One of two arms that carry a folding step's platform, this piece swings on an 8 mm bolt between friction pads 25.5 mm apart. Taking the bolt as datum, a fixed stop face lies 12.5 mm above it from 11.9 to 26.5 mm behind, and an upright plate stands 27.1 mm behind, which the piece must clear as it swings up 87 degrees; the platform is a folded channel whose front flange has its inner face 205.5 mm in front, with a lip 12.65 mm below the bolt and a 2 mm bend radius between them. A user puts 1,160 N on it up to 174 mm in front, and it must not yield at 1.5 times that; 40,000 a year, outdoors.

The moment at the bolt is 1,160 x 0.174 = 202 N m. A 25 x 2.5 mm square S355 tube, with about 1,450 mm³, sees 139 MPa there, and 209 MPa at 1.5 times the load. The cross hole sits at mid-height, where it costs little.

The tail should be long, because it turns that moment into a force on the stop. At 23 mm the force is 8.8 kN and the tail's corners swing at 26.2 mm, 0.9 mm clear of the plate; at 24 mm they would practically touch. The tail's open end may see a local peak, which a proof test has to judge.

The front end is sawn 5 degrees off square, so its lower edge stands back from the bend between flange and lip. The tube lies on the lip with 0.15 mm to spare. Saw, drill and powder coat after welding are all it needs.

CAD program (CadQuery, mm):

```python
"""Arm."""

from math import radians, tan
import cadquery as cq

TUBE = 25
TUBE_R = 3
WALL = 2.5
HOLE = 8.4  # ISO 273 fine: takes an M8 bolt or an 8 mm clevis pin
FIT_UP = 0.15  # where welded pieces go into each other
TAIL = 23  # of the arm behind the pivot; its end bears under the ledge
TREAD_W = 185
TREAD_T = 2
TREAD_Y = -115
ARM_BEVEL = 5  # the arm's front end clears the bend of the lip
ARM_FRONT = TREAD_Y - TREAD_W / 2 + TREAD_T + FIT_UP + TUBE / 2 * tan(radians(ARM_BEVEL))


def rounded_bar(size, radius, length):
    """Square bar with rounded corners, from the tail end towards the front."""
    return (
        cq.Workplane("XZ", origin=(0, TAIL, 0))
        .rect(size, size)
        .extrude(length)
        .edges("|Y")
        .fillet(radius)
    )


length = TAIL - ARM_FRONT + TUBE
arm = rounded_bar(TUBE, TUBE_R, length).cut(
    rounded_bar(TUBE - 2 * WALL, TUBE_R - WALL, length)
)

# bevelled front end
slope = TUBE * tan(radians(ARM_BEVEL))
front = (
    cq.Workplane("YZ")
    .polyline([
        (ARM_FRONT - slope, TUBE),
        (ARM_FRONT + slope, -TUBE),
        (ARM_FRONT - 2 * TUBE, -TUBE),
        (ARM_FRONT - 2 * TUBE, TUBE),
    ])
    .close()
    .extrude(TUBE, both=True)
)
arm = arm.cut(front)

# pivot hole along x
arm = arm.cut(cq.Workplane("YZ").circle(HOLE / 2).extrude(TUBE, both=True))

result = arm
```
